- Keeps cardboard fibre and dust out of a ball transfer unit by wiping its 25.4 mm load ball, which turns in every direction.
- Drag on the ball: under 1 N.
- Heights from the mounting face: ball centre 17.4 mm.
- Seat below: a steel washer with a 26.2 mm bore. Its top is at 19.6 mm at the bore and falls outwards to 18.7 mm at radius 15.2 mm.
- Roof above: a steel shoulder, at 21.7 mm over the washer's bore and 21.1 mm at radius 15.2 mm. Its opening is 24.4 mm across.
- The roof comes down last, straight from above, and may squeeze the part. No glue and no adjustment.
- Wet wiping now and then.
- 200,000 a year, very cheap.

Seat and roof are both curved, but a soft enough ring can be cut flat and take their shape as the roof closes. That makes it one stroke of a steel-rule die in 3 mm open-cell polyurethane foam, with no mould.

The room is 2.15 mm high at the washer's bore and 2.4 mm at the ring's 30.4 mm outside. The foam is squeezed by 28% and 19%, and this alone holds it.

The bore is 24.4 mm. At the height of the seat the ball measures 25.0 mm, so the lower edge is pressed back by 0.3 mm and wipes a band 1.4 mm high. With foam of 5 kPa at 40% squeeze, the contact force is at most 0.005 × π × 25 × 1.4 = 0.55 N, so the drag stays below 1 N.

The ring is 3 mm wide, as wide as it is thick, so it does not roll over under the die.

CAD program (OpenSCAD, mm):

```openscad
// Seal. A flat foam ring that wipes the load ball.
// Drawn flat, as cut. z = 0 is its underside, which rests on the washer:
// at the washer's bore that is 19.6 mm above the mounting face.

$fn = 96;

seal_t = 3;
seal_d = 30.4;
seal_bore = 24.4;

module seal() {
    linear_extrude(height = seal_t)
        difference() {
            circle(d = seal_d);
            circle(d = seal_bore);
        }
}

seal();
```
